Six cables leave the frame of an AGV drive wheel through a window in a steel side plate, and this part keeps them apart and off the edges; 400 a year. The window is 40 mm wide and reaches from a top plate 31 mm down; round its sides and foot runs a seat 3 mm wide and 3.5 mm deep, with R6 lower corners, which a flat steel face closes when the frame is screwed together. Measured from the window's centreline and down from the top plate, the cables pass at (9, 21) with Ø14, (−9.5, 23) with Ø9, (14, 6.5) and (4, 6.5) with Ø6.5, and (−5.5, 6.5) and (−14, 6.5) with Ø4.5; their plugs are fitted afterwards.

A flat pad is enough, because the steel face behind the seat can clamp it. It is cut from NBR strip with a steel-rule die, which costs far less than a mould for 400 a year.

The pad is 45.6 × 33.8 mm with R6 corners, 0.2 mm short of the seat at each side and at the foot. At 4 mm it is thicker than the 3.5 mm seat, so closing the frame squeezes its rim by 0.5 mm. That holds it without screws or glue; small gaps stay open at its rounded top corners.

Each hole is 90 % of its cable's diameter, from 12.6 mm down to 4.05 mm, and so grips the jacket. The holes are closed rings without slits, which is possible because the cables are threaded through with bare ends.

CAD program (OpenSCAD, mm):

```openscad
// Brake grommet.
//
// The origin is the middle of one face of the pad, 16.9 mm below the top plate, and y is up.
// BRIDGE_TOP, WINDOW_LOW and the heights in HARNESS_LANES count up from the wheel's axle, 154 mm below the top plate.

$fn = 96;

WHEEL_D = 230;
AXLE_Z = WHEEL_D / 2;
DECK_Z = 285;  // upper face of the top plate
DECK_T = 16;  // thickness of the top plate
BRIDGE_TOP = DECK_Z - DECK_T - AXLE_Z;
WINDOW_HALF = 20;
WINDOW_LOW = 123;
GROMMET_T = 4;
GROMMET_PLAY = 0.2;
GROMMET_GRIP = 0.9;  // its holes as a share of the cable
GROMMET_RIM = 3;
GROMMET_R = 6;
MAIN_CABLE = 14;
POWER_CABLE = 9;
SIGNAL_CABLE = 6.5;
M8_CABLE = 4.5;
HARNESS_LANES = [
    [9, 133, MAIN_CABLE],
    [-9.5, 131, POWER_CABLE],
    [14, 147.5, SIGNAL_CABLE],
    [4, 147.5, SIGNAL_CABLE],
    [-5.5, 147.5, M8_CABLE],
    [-14, 147.5, M8_CABLE]
];
GROMMET_SIZE = [
    2 * (WINDOW_HALF + GROMMET_RIM - GROMMET_PLAY),
    BRIDGE_TOP - WINDOW_LOW + GROMMET_RIM - GROMMET_PLAY
];
GROMMET_Y = BRIDGE_TOP - GROMMET_SIZE[1] / 2;

module rounded_rectangle(size, r) {
    offset(r = r)
        square([size[0] - 2 * r, size[1] - 2 * r], center = true);
}

module pad() {
    linear_extrude(height = GROMMET_T)
        difference() {
            rounded_rectangle(GROMMET_SIZE, GROMMET_R);
            for (lane = HARNESS_LANES)
                translate([lane[0], lane[1] - GROMMET_Y])
                    circle(d = GROMMET_GRIP * lane[2]);
        }
}

pad();
```
